- One of two parallel rods that guide the pusher of a syringe pump. Distances run back from the rod's front end, which butts on a plate 8 mm thick with a 3.4 mm hole for an M3 x 14 screw.
- It passes plates at 15 to 24.5 mm and 144.5 to 154 mm, and ends inside a third, at 174 to 183.5 mm. All have 6.03 mm bores.
- A motor partly covers the third bore at 183.5 mm, and the rod must never touch it. Each of these three plates may be 0.76 mm thicker or thinner.
- A greased bronze sleeve with a 6 mm bore slides between the first two plates. It loads the rod with a moment of 0.77 N m, 1.9 at a stall, and drags with up to 32 N.
- 600 a year.

Bronze runs best on a hard, ground surface, so this is 6 mm hardened shaft, bought ground and left alone on the outside. Bending is no problem: 1900 / 21.2 = 90 MPa at a stall.

The length follows from the plates. At 181 mm the rod stops 2.5 mm short of the motor. If all three plates are thin, about 0.2 mm is left; if all are thick, it still lies more than 5 mm deep in the last bore. So nothing needs adjusting, and only the front end is fixed.

That end is drilled 10 mm deep and tapped M3 for 8 mm. The screw enters 6 mm after passing the plate. The tap works in the core, under the hard skin. Both ends are chamfered 0.5 mm on the lathe, so the rod enters its bores and the sleeve's wiper without cutting them.

The model, in build123d:

```python
"""Guide rod. Its plain rear end is on z = 0, and its tapped front end is at the top, at z = ROD_L."""

from build123d import *

THICK = 9.5
MOTOR_BAY, CLAMP_BAY = 20, 15
M3 = 3
M3_CORE = 2.5
BASE_L = 120
REAR_Y = -THICK
MOTOR_PLATE_Y = REAR_Y - MOTOR_BAY
MOTOR_Y = MOTOR_PLATE_Y - THICK
FRONT_Y = BASE_L + THICK
OUTER_Y = FRONT_Y + CLAMP_BAY
ROD_D = 6
ROD_THREAD, ROD_CORE, ROD_CHAMFER = 8, 10, 0.5
ROD_GAP = 2.5  # to the motor's face; three plates of the thinnest sheet use up 2.3
ROD_Y = MOTOR_Y + ROD_GAP
ROD_L = OUTER_Y - ROD_Y
UP = (Align.CENTER, Align.CENTER, Align.MIN)
DOWN = (Align.CENTER, Align.CENTER, Align.MAX)


def holes(points, d, top, depth=None, lead_in=0):
    """Holes down from the face at height top, in the part that is being built."""
    for x, y in points:
        with Locations((x, y, top)):
            Cylinder(d / 2, depth or top, align=DOWN, mode=Mode.SUBTRACT)
            if lead_in:
                Cone(d / 2, d / 2 + lead_in, lead_in, align=DOWN, mode=Mode.SUBTRACT)


with BuildPart() as rod:
    Cylinder(ROD_D / 2, ROD_L, align=UP)
    chamfer(rod.edges().filter_by(GeomType.CIRCLE), ROD_CHAMFER)
    for d, depth in ((M3_CORE, ROD_CORE), (M3, ROD_THREAD)):
        holes([(0, 0)], d, ROD_L, depth)

result = rod.part
```
